Seven leads rise from a 22 mm hole in the flat top of a servo motor, and an eighth starts from an earth screw beside it. All must turn rearward into a power connector under cover. Measured from the middle of a 41 mm square of four M4 threads in that top, the hole lies 5.5 mm to the rear, and the earth screw 10 mm forward and 10 mm to one side. A groove 3 mm wide and 3 mm deep runs lengthwise in the top on each side, starting 21 mm from the middle, so the seal must lie between the two. The part sits on a rubber gasket, 0.8 mm thick when clamped. The connector's face stands 27 mm to the rear and its axis 24.5 mm above the gasket; it has a 25 mm square flange, M2.5 screws on a 19.8 mm square and an 18 mm body. There are 50 mm of height to use. The thickest leads are 2.2 mm across. Water jets must stay out, and the tool must open in a straight line. 6,000 a year.

The leads need height to bend, so the part is a hollow hood, open below: a simple shape to die cast in A380 with the core drawn out downward. It stands 38.5 mm high on a 49 mm square base 4 mm thick, with walls of about 3 mm.

The die parts 0.5 mm below the finished sole. Milling the sole flat then removes the parting line and flash, and leaves a clean face to seal on. The connector's face is milled too, and its 18 mm opening is bored, which spares the die a slide.

Behind the connector the room narrows to 15 mm. The blind M2.5 holes, 19.8 mm apart, run forward beside this neck in solid metal and open no path for water. Further forward the room widens to about 34 mm for the leads. Four 4.5 mm holes in the base take the M4 screws.

CAD program (FreeCAD, mm):

```python
"""Power hood. z = 0 is its finished sole, which lies on the gasket; y runs rearward from the middle of the four screws."""

import math

import FreeCAD as App
import Part
from FreeCAD import Vector

STOCK = 0.5  # left on castings where they are machined
CORE_DRAFT = 3
CLEAR = {2.5: 2.7, 3: 3.4, 4: 4.5, 5: 5.5}
PITCH = {2.5: 0.45, 3: 0.5, 4: 0.7, 5: 0.8}
RUN_OUT = 2.5  # pitches of core hole under a blind thread
WEB = 3.5
HOOD_BASE = 49
HOOD_BASE_T = 4
HOOD_BASE_R = 4
HOOD_H = 38.5
HOOD_SCREWS = 41
HOOD_FOOT = [(13.5, -19.5), (20, -11.5), (20, 15), (13.5, 21.5), (13.5, 27.8)]
HOOD_TOP = [(12, -14.5), (18.5, -6.5), (18.5, 14), (13, 19.5), (13, 27.3)]
HOOD_FACE, HOOD_AXIS = 27, 24.5
HOOD_WALL = 3
ROOM_FOOT = [(12.5, -17), (17.2, -11), (17.2, 13.5), (13.2, 17.5), (7.5, 17.5), (7.5, 22.5)]
ROOM_TOP = [(10.8, -12), (15.5, -6), (15.5, 12.5), (11.5, 16.5), (6.5, 16.5), (6.5, 21.5)]
POWER_SCREWS = (19.8, 19.8)
SOCKET_HOLE = 18
SOCKET_WALL = 11
SOCKET_TAPPED = 5.7
DOWN = Vector(0, 0, -1)


def corners(w, h):
    return [(-w / 2, -h / 2), (w / 2, -h / 2), (w / 2, h / 2), (-w / 2, h / 2)]


def both_sides(half):
    return half + [(-x, y) for x, y in reversed(half)]


def figure(points, z):
    """A closed outline through (x, y) at height z."""
    return Part.makePolygon([Vector(x, y, z) for x, y in points + points[:1]])


def rounded_square(size, radius, z):
    """A closed square outline with round corners at height z."""
    arcs = []
    for i, (x, y) in enumerate(corners(size - 2 * radius, size - 2 * radius)):
        start = (180 + 90 * i) % 360
        arcs.append(Part.makeCircle(radius, Vector(x, y, z), Vector(0, 0, 1), start, start + 90))
    edges = []
    for arc, following in zip(arcs, arcs[1:] + arcs[:1]):
        a = arc.valueAt(arc.LastParameter)
        b = following.valueAt(following.FirstParameter)
        edges += [arc, Part.LineSegment(a, b).toShape()]
    return Part.Wire(edges)


def core_depth(d, thread, run_out=RUN_OUT):
    return thread + run_out * PITCH[d]


def tapped(d, thread, run_out=RUN_OUT):
    """A blind tapped hole, down from z = 0."""
    hole = Part.makeCylinder(d / 2, thread, Vector(0, 0, 0), DOWN)
    core = Part.makeCylinder((d - PITCH[d]) / 2, core_depth(d, thread, run_out), Vector(0, 0, 0), DOWN)
    return hole.fuse(core).removeSplitter()


def socket_holes(screws):
    holes = [Part.makeCylinder(SOCKET_HOLE / 2, SOCKET_WALL, Vector(0, 0, 0), DOWN)]
    for x, y in corners(*screws):
        holes.append(tapped(2.5, SOCKET_TAPPED).translated(Vector(x, y, 0)))
    return holes


HOOD_PORT = App.Placement(
    Vector(0, HOOD_FACE, HOOD_AXIS),
    App.Rotation(Vector(-1, 0, 0), Vector(0, 0, 1), Vector(0, 1, 0), "ZXY"),
)


def power_hood_casting():
    below = (HOOD_BASE_T + STOCK) / (HOOD_H - HOOD_BASE_T)
    sole = [(x + (x - u) * below, y + (y - v) * below) for (x, y), (u, v) in zip(HOOD_FOOT, HOOD_TOP)]
    parting = -STOCK

    room = Part.makeLoft(
        [figure(both_sides(ROOM_FOOT), parting), figure(both_sides(ROOM_TOP), HOOD_H - HOOD_WALL)], True, True
    )
    room = room.makeFillet(1.2, [e for e in room.Edges if e.CenterOfMass.z > 0])

    hood = Part.makeLoft([figure(both_sides(sole), parting), figure(both_sides(HOOD_TOP), HOOD_H)], True, True)
    hood = hood.makeFillet(1.2, [e for e in hood.Edges if e.CenterOfMass.z > 0])

    inset = (HOOD_BASE_T + STOCK) * math.tan(math.radians(CORE_DRAFT))
    base = Part.makeLoft(
        [
            rounded_square(HOOD_BASE, HOOD_BASE_R, parting),
            rounded_square(HOOD_BASE - 2 * inset, HOOD_BASE_R - inset, HOOD_BASE_T),
        ],
        True,
        True,
    )
    return hood.fuse(base).cut(room)


hood = power_hood_casting()

# machine the sole and the port face
hood = hood.cut(Part.makeBox(2 * HOOD_BASE, 2 * HOOD_BASE, 2, Vector(-HOOD_BASE, -HOOD_BASE, -2)))
hood = hood.cut(Part.makeBox(HOOD_BASE, 2, 2 * HOOD_H, Vector(-HOOD_BASE / 2, HOOD_FACE, HOOD_AXIS - HOOD_H)))

for hole in socket_holes(POWER_SCREWS):
    hood = hood.cut(hole.transformed(HOOD_PORT.toMatrix()))
for x, y in corners(HOOD_SCREWS, HOOD_SCREWS):
    hood = hood.cut(Part.makeCylinder(CLEAR[4] / 2, 4 * WEB, Vector(x, y, -2 * WEB)))

result = hood
Part.show(result)
```
